- Drives a large internal ring gear that turns the feed-pushing skirt of a barn robot, in both directions.
- Ring gear: module 5, 172 teeth, 20° pressure angle, 12.7 mm thick. Its backlash is cut into the ring.
- Shaft centre to ring centre: 380 mm.
- Heights from the deck's top: ring from 36.6 to 49.3 mm; shaft shoulder at 14; shaft end at 47.
- Shaft: 25 mm, with an 8 × 7 × 28 key from 17 to 45 mm. An end screw with a 45 mm washer clamps the pinion against the shoulder, so the pinion must end just above the shaft.
- Torque: 82 N m rated, 107 peak, at 26 rpm.
- Greased, but hay dust and grit get in.
- 300 a year.

The centre distance settles the tooth count: 380 = 5 × (172 − z) / 2, so z = 20 and the pitch circle is 100 mm.

I make it from C45: turned, hobbed, then induction hardened on the teeth, because grit reaches the mesh. The bore is ground last, so hardening cannot spoil its fit.

At rated torque the tooth force is 82 / 0.05 = 1,640 N. The teeth run from 28 to 48 mm above the deck and overlap the ring by 11.4 mm. Root bending is then about 90 MPa, or 117 at peak. Root fillets of 2.5 mm ease the stress there.

A 50 mm hub fills the height from the shoulder at 14 mm up to the teeth. It leaves 9 mm of wall over the keyway. The pinion ends at 48 mm, 1 mm past the shaft, so the end washer clamps the pinion and not the shaft. The keyway runs right through, which lets it be cut in one pass.

CAD program (CadQuery, mm):

```python
"""Pinion. Drawn from the deck's top."""

import math
import cadquery as cq

KEY_W = 8
KEY_ROOM = 3.3
MODULE = 5
PINION_TEETH = 20
PRESSURE_ANGLE = 20
PINION_HUB_D = 50
PINION_BORE = 25
PINION_FROM, PINION_TEETH_FROM, PINION_TO = 14, 28, 48  # above the deck


def polar(r, angle):
    return r * math.cos(math.radians(angle)), r * math.sin(math.radians(angle))


def toothed(plane, teeth, inner, outer, thickness):
    """An involute star from radius inner to outer, with a tooth on +x that is so thick at the pitch circle."""
    pitch_r = MODULE * teeth / 2
    base_r = pitch_r * math.cos(math.radians(PRESSURE_ANGLE))

    def roll(r):
        a = math.acos(min(base_r / r, 1))
        return math.degrees(math.tan(a) - a)

    def half_angle(r):
        return math.degrees(thickness / 2 / pitch_r) + roll(pitch_r) - roll(r)

    low, high = (base_r + pitch_r) / 2, (pitch_r + outer) / 2
    root = half_angle(base_r)
    star = plane.moveTo(*polar(inner, -root))
    for k in range(teeth):
        angle = k * 360 / teeth

        def flank(r, side):
            return polar(r, angle + side * half_angle(r))

        star = (
            star.lineTo(*flank(base_r, -1))
            .threePointArc(flank(low, -1), flank(pitch_r, -1))
            .threePointArc(flank(high, -1), flank(outer, -1))
            .threePointArc(polar(outer, angle), flank(outer, 1))
            .threePointArc(flank(high, 1), flank(pitch_r, 1))
            .threePointArc(flank(low, 1), flank(base_r, 1))
            .lineTo(*polar(inner, angle + root))
            .threePointArc(polar(inner, angle + 180 / teeth), polar(inner, angle + 360 / teeth - root))
        )
    return star.close()


pitch_r = MODULE * PINION_TEETH / 2
height = PINION_TO - PINION_FROM

teeth = toothed(
    cq.Workplane("XY", origin=(0, 0, PINION_TEETH_FROM)),
    PINION_TEETH, pitch_r - 1.25 * MODULE, pitch_r + MODULE, MODULE * math.pi / 2,
).extrude(PINION_TO - PINION_TEETH_FROM)
teeth = (
    teeth.edges("|Z")
    .filter(lambda e: math.hypot(e.Center().x, e.Center().y) < pitch_r - 1.2 * MODULE)
    .fillet(0.5 * MODULE)
)

base = cq.Workplane("XY", origin=(0, 0, PINION_FROM))
hub = base.circle(PINION_HUB_D / 2).extrude(PINION_TEETH_FROM - PINION_FROM)
bore = base.circle(PINION_BORE / 2).extrude(height)
keyway = base.box(PINION_BORE / 2 + KEY_ROOM, KEY_W, height, centered=(False, True, False))

result = teeth.union(hub).cut(bore).cut(keyway)
```
